In a powered desk, a gear motor hangs a long hexagonal tube from its shaft and turns it. This part fills the space between shaft and tube, and centres one on the other. Distances run down from the motor's mounting face.

- Shaft: 12 mm, ending at 27 mm, with a 4 mm cross hole at 20 mm.
- Tube: aluminium, hexagonal bore 22.6 mm across flats, upper end at 10 mm.
- A 4 x 26 mm spring pin goes through tube, coupling and shaft, square to two flats.
- Another part slides in the tube and comes up to 85 mm.
- Torque 8 N m at the motor's cut-off, about 90 rpm, either way round.
- Dry rooms; 20,000 a year.

The pin carries most of the torque: 8 N m on a 12 mm shaft is 667 N at each side. The coupling has to centre the tube and support the pin on its way out, so acetal is enough, moulded on a core pin.

A solid hexagon would have walls up to nearly 7 mm thick and would sink. I use an 18 mm hub with walls of about 3 mm, and six 3 mm ribs that end in the tube's corners. The pin leaves between ribs, with 2.4 mm unsupported from the hub to the tube's wall.

It is 20 mm long with the pin hole at mid-length, so its upper end is flush with the tube's. Half a degree of draft leaves the bore 12.1 mm at the motor's end, where it centres the shaft, and 12.45 at the other. The outside tapers the same way, and is widest at the lower end, 22.3 mm across flats.

The model, in OpenSCAD:

```openscad
// Coupling. z = 0 is its lower end, 30 mm below the motor's mounting face, and z points up to the motor.

$fn = 96;

DRAFT = 1;
DRIVE_PIN = [4, 26];
DRIVE_BORE = 22.6;
STAR_L = 20;
STAR_RIB = 3;
HUB_D = 18;
SHAFT_D = 12;

eps = 0.01;

// How far the draft moves a wall inwards at height z.
function inset(z) = z * tan(DRAFT / 2);

// A rib along x, through the axis.
module rib(length) {
    linear_extrude(STAR_L, scale = [1, 1 - 2 * inset(STAR_L) / STAR_RIB])
        square([length, STAR_RIB], center = true);
}

// The fillet between the hub and the +y side of the rib along +x.
module root_fillet(hub, r) {
    y = STAR_RIB / 2 + r;
    x = sqrt(pow(hub / 2 + r, 2) - y * y);
    difference() {
        linear_extrude(STAR_L)
            polygon([[0, 0], [x, 0], [x, y]]);
        translate([x, y, -eps])
            cylinder(h = STAR_L + 2 * eps, r1 = r + inset(-eps), r2 = r + inset(STAR_L + eps));
    }
}

// A hub with six ribs that end in the corners of a hexagon.
module star(hub, across_flats) {
    corner = across_flats / 2 / cos(30);
    intersection() {
        union() {
            cylinder(h = STAR_L, r1 = hub / 2, r2 = hub / 2 - inset(STAR_L));
            for (angle = [0, 60, 120])
                rotate(angle)
                    rib(2 * across_flats);
            for (angle = [0:60:300])
                rotate(angle) {
                    root_fillet(hub, 1);
                    mirror([0, 1, 0])
                        root_fillet(hub, 1);
                }
        }
        cylinder(h = STAR_L, r1 = corner, r2 = corner - inset(STAR_L) / cos(30), $fn = 6);
        cylinder(h = STAR_L, r1 = corner - 0.5, r2 = corner - 0.5 - inset(STAR_L));
    }
}

module bore() {
    r = (SHAFT_D + 0.45) / 2;
    translate([0, 0, -eps])
        cylinder(h = STAR_L + 2 * eps, r1 = r - inset(-eps), r2 = r - inset(STAR_L + eps));
}

module pin_hole() {
    translate([0, 0, STAR_L / 2])
        rotate([90, 0, 0])
            cylinder(h = DRIVE_PIN[1], d = DRIVE_PIN[0], center = true);
}

difference() {
    star(HUB_D, DRIVE_BORE - 0.3);
    bore();
    pin_hole();
}
```
